On a robot carriage, a gearbox slides on slots so that its pinion can be pushed into a rack. Something fixed has to carry the screws that push it.

- Gearbox flange: 170 wide, 16 thick. Its underside lies 0.5 mm below the deck, its edge 35 mm from the line of the deck's threads.
- Deck: two M10 threads, 50 apart, centred on the flange.
- Pushing: two M8 screws with lock nuts, set by hand, able to keep the flange square.
- Load: the teeth push the gearbox back with 3.7 kN at most.
- Dust and some oil.
- 40 a year.

This is a small abutment, so it starts as 25 mm square S235 bar, sawn to 130 mm. A welded lug on the deck would do the same job but bring heat near a ground seat.

Two M8 threads run through it, 100 mm apart, so the screws push well apart on the 170 mm flange and can turn it square. They lie 11 mm above the deck. The flange reaches from −0.5 to 15.5 mm, so the whole screw tip lands on its edge.

Two 11 mm holes, 50 apart, take the M10 screws between them, with 7 mm of steel on either side. At about 25 kN of preload each and a friction of 0.12, they hold 6 kN against sliding, more than the 3.7 kN from the teeth. Drilling, tapping, tumbling and paint finish it.

CAD program (CadQuery, mm):

```python
"""Jack block."""

import cadquery as cq

CLEAR = {3: 3.4, 4: 4.5, 5: 5.5, 6: 6.6, 8: 9, 10: 11, 12: 13.5, 16: 17.5, 20: 22, 24: 25}

JACK_BLOCK = (130, 25, 25)

bar = (
    cq.Workplane("XY")
    .box(*JACK_BLOCK, centered=(True, True, False))
    .faces(">Z")
    .workplane(origin=(0, 0, JACK_BLOCK[2]))
    .pushPoints([(-25, 0), (25, 0)])
    .hole(CLEAR[10])
    .faces("<Y")
    .workplane(origin=(0, 0, 11))
    .pushPoints([(-50, 0), (50, 0)])
    .hole(8)
)

result = bar
```
